The tool on this robot's wrist swings through 90° between two adjustable M6 stop bolts, and one part has to hold both bolts and brace the wrist's side plates. Dimensions run from the swing pin, x forward and z up. The plates' inner faces are 40 mm apart, with M5 screw holes at x = 10.5, z = 42 and 72 mm. Both bolts lie along x at z = 32 mm: one faces backward, 14 mm off the middle, and meets a crank at x = -8; the other faces forward in the middle and meets the tool plate at x = 32. The wrist drives against them with 8.1 and 9.5 N m. Forward of the pin, the moving cranks sweep up to z = 22 mm. If the sideways travel runs into its end stop, the side plates try to lean over together. Yearly need: 300.

First the forces. The bolts are 32 mm above the pin, so 9.5 N m becomes 297 N and 8.1 N m becomes 253 N. An M6 thread through 15 mm of aluminium carries that easily, and a lock nut fits on the face.

The thickness runs from x = 3 to 18 mm. That leaves 11 mm behind and 14 mm in front for bolt heads, nuts and some adjustment.

Bracing asks for height. The block is 54 mm tall, from z = 25 to 79 mm, with two screws 30 mm apart on each side. Its end faces lie flat on the side plates over that height, so the plates can't lean without bending. Its lower edge clears the cranks by 3 mm.

I mill it from 6061, since the 40 mm between the end faces sets the plates' spacing and has to be square. The side threads are 10 mm deep and miss the bolt holes. It's painted like the rest of the wrist.

The model, in OpenSCAD:

```openscad
// Wrist stop block. Ties the cheeks, and holds the two bolts on which the level and the upright position are set.

$fn = 96;
eps = 0.01;

SIDES = [-1, 1];
PITCH = 0.8;  // M5
ARM = 40;
CRANK_T = 10;
EYE_W = 14;
EYE_WASHER = 2;
REST_X0 = 3;
REST_T = 15;
REST_Z0 = 25;
REST_HIGH = 54;
REST_BOLT_Z = 32;
REST_SCREW_ZS = [42, 72];
CRANK_Y = (EYE_W + CRANK_T) / 2 + EYE_WASHER;

module rectangle(a0, a1, b0, b1, radius) {
    offset(r = radius) offset(delta = -radius)
        translate([a0, b0]) square([a1 - a0, b1 - b0]);
}

// A hole down from the origin, into a face that looks up.
module hole(d, depth) {
    translate([0, 0, -depth]) cylinder(d = d, h = depth + eps);
}

module blind_thread(m, depth) {
    hole(m, depth);
    hole(m - PITCH, depth + 2 * PITCH);
}

half = ARM / 2;

difference() {
    translate([REST_X0, 0, 0]) rotate([90, 0, 90])
        linear_extrude(REST_T)
            rectangle(-half, half, REST_Z0, REST_Z0 + REST_HIGH, 1);

    for (y = [0, CRANK_Y])
        translate([REST_X0, y, REST_BOLT_Z]) rotate([0, -90, 0])
            hole(6, REST_T + eps);

    for (s = SIDES, z = REST_SCREW_ZS)
        translate([REST_X0 + REST_T / 2, half * s, z]) rotate([-90 * s, 0, 0])
            blind_thread(5, 10);
}
```
